Job: anchor the outer end of a hairspring in a dial indicator. Heights are from the top of a 1.5 mm brass plate, distances from the pointer shaft's axis. The plate has a reamed 2.0 mm hole at 8 mm. The spring is phosphor bronze strip, 0.05 mm thick and 0.5 mm high, standing on edge with its lower edge at height 1.2. Its coils reach out to 5.25 mm; then a straight tab runs radially from 5.5 to 9.5 mm. The dial's back is at height 2.4 and turns, so nothing may touch it. The spring pulls with at most 0.03 N mm about the shaft. The joint is made on the bench, before the anchor goes onto the plate. We build 4,000 a year.

With this little torque, handling and height matter more than strength. Brass C360 suits both the lathe and soft solder, which joins it to the bronze strip.

The body is 4 mm across, so about 3.5 mm of the tab lies in it, and it stays 0.75 mm clear of the coils. It is 2 mm high, 0.4 mm below the dial.

A slit crosses the top, 0.4 mm wide to suit a stock saw and 0.8 mm deep. Its floor is then at 1.2 mm and sets the strip's height without a gauge, and the whole 0.5 mm strip lies below the top. The tab is soldered against one flank.

Below, a 2.02 mm peg, 1.4 mm long with a 0.2 mm chamfer, presses into the plate. The body's shoulder seats it.

The part in CadQuery (millimetres):

```python
"""Hairspring stud. The origin is on its own axis, 8 mm from the pointer shaft's, at the top of the plate."""

import cadquery as cq

EDGE = 0.2
TIGHT = 0.02  # interference of the small press fits, on the shaft
PEG_D = 2
PEG_L = 1.4
STUD_D = 4
STUD_H = 2
SLIT_W, SLIT_DEPTH = 0.4, 0.8  # as wide as a stock saw


def make_post(d, length):
    peg = cq.Workplane("XY").circle((PEG_D + TIGHT) / 2).extrude(-PEG_L).faces("<Z").edges().chamfer(EDGE)
    return cq.Workplane("XY").circle(d / 2).extrude(length).union(peg)


slit = (
    cq.Workplane("XY", origin=(0, 0, STUD_H))
    .rect(STUD_D, SLIT_W)
    .extrude(-SLIT_DEPTH)
)

stud = make_post(STUD_D, STUD_H).cut(slit)

result = stud
```
